A wheeled steel waste bin has a thin floor that needs stiffening from below along its length.

- The floor is 3.42 mm steel, 1,823.7 mm long and 610 mm deep, welded to walls all round.
- Datum: the middle of the floor's underside. The side walls' inner faces are 911.8 mm either way and reach 4.8 mm below the datum.
- Caster supports lie under the corners, starting 190 mm from the long centre line. Two stiffeners share the space between them.
- Load: 400 kg of waste spread over the floor, set down at 2.5 g, so about 9,750 N on floor and stiffeners together.
- Each stiffener must pass load to the side walls as well as the floor.
- The bin is hosed out and stands in rain; no water may stay trapped.
- Parts are set in a welding jig, with no machined fits.
- 2,000 are needed a year.

The stiffener has to run from side wall to side wall and still drain. A channel does both: 3.42 mm mild steel, laser-cut, with both legs bent up on the press brake so that their edges meet the floor for stitch welds. It is 76 mm wide and 25 mm high, so the web sits well below the floor, where it adds most stiffness.

It is 1,821.7 mm long, 1 mm short of the wall at each end. That takes up the brake's scatter, and the last stitch runs across the gap to the wall. The web stops 20 mm short of each end, while the legs run on, tapering to 10 mm at the tip. Both ends stay open below the side walls, so water runs out.

The inside bend radius is 3.5 mm. The highest stress is expected at the ends, estimated at 114 MPa against 141 allowed and still to be tested.

The part in FreeCAD (millimetres):

```python
"""Floor channel.

The origin is on the floor's underside, at the middle of the channel's length and width.
The two channels sit with their origins 115 mm either side of the brief's datum, across the floor.
"""

import FreeCAD as App
import Part
from FreeCAD import Vector

WALL_T = 2.66
SHEET_T = 3.42
BEND_R = 3.5
HEEL = BEND_R + SHEET_T
FIT_GAP = 1
WIDTH = 1829
FLOOR_L = WIDTH - 2 * WALL_T
CHANNEL_W = 76
CHANNEL_H = 25
CHANNEL_SNIP = 20
CHANNEL_TIP = 10

end = FLOOR_L / 2 - FIT_GAP


def round_bottom_box(width, bottom, radius):
    box = Part.makeBox(2 * end, width, CHANNEL_H, Vector(-end, -width / 2, bottom))
    edges = [
        e for e in box.Edges
        if e.BoundBox.XLength > end and e.BoundBox.ZMax < bottom + radius
    ]
    return box.makeFillet(radius, edges)


inside = round_bottom_box(CHANNEL_W - 2 * SHEET_T, SHEET_T - CHANNEL_H, BEND_R)
snip = Part.Face(Part.makePolygon([
    Vector(end, -CHANNEL_W, -CHANNEL_TIP),
    Vector(end - CHANNEL_SNIP, -CHANNEL_W, HEEL - CHANNEL_H),
    Vector(end - CHANNEL_SNIP, -CHANNEL_W, -CHANNEL_H),
    Vector(end, -CHANNEL_W, -CHANNEL_H),
    Vector(end, -CHANNEL_W, -CHANNEL_TIP),
])).extrude(Vector(0, 2 * CHANNEL_W, 0))
channel = (
    round_bottom_box(CHANNEL_W, -CHANNEL_H, HEEL)
    .cut(inside)
    .cut(snip)
    .cut(snip.mirror(Vector(0, 0, 0), Vector(1, 0, 0)))
    .removeSplitter()
)

result = channel
Part.show(result)
```
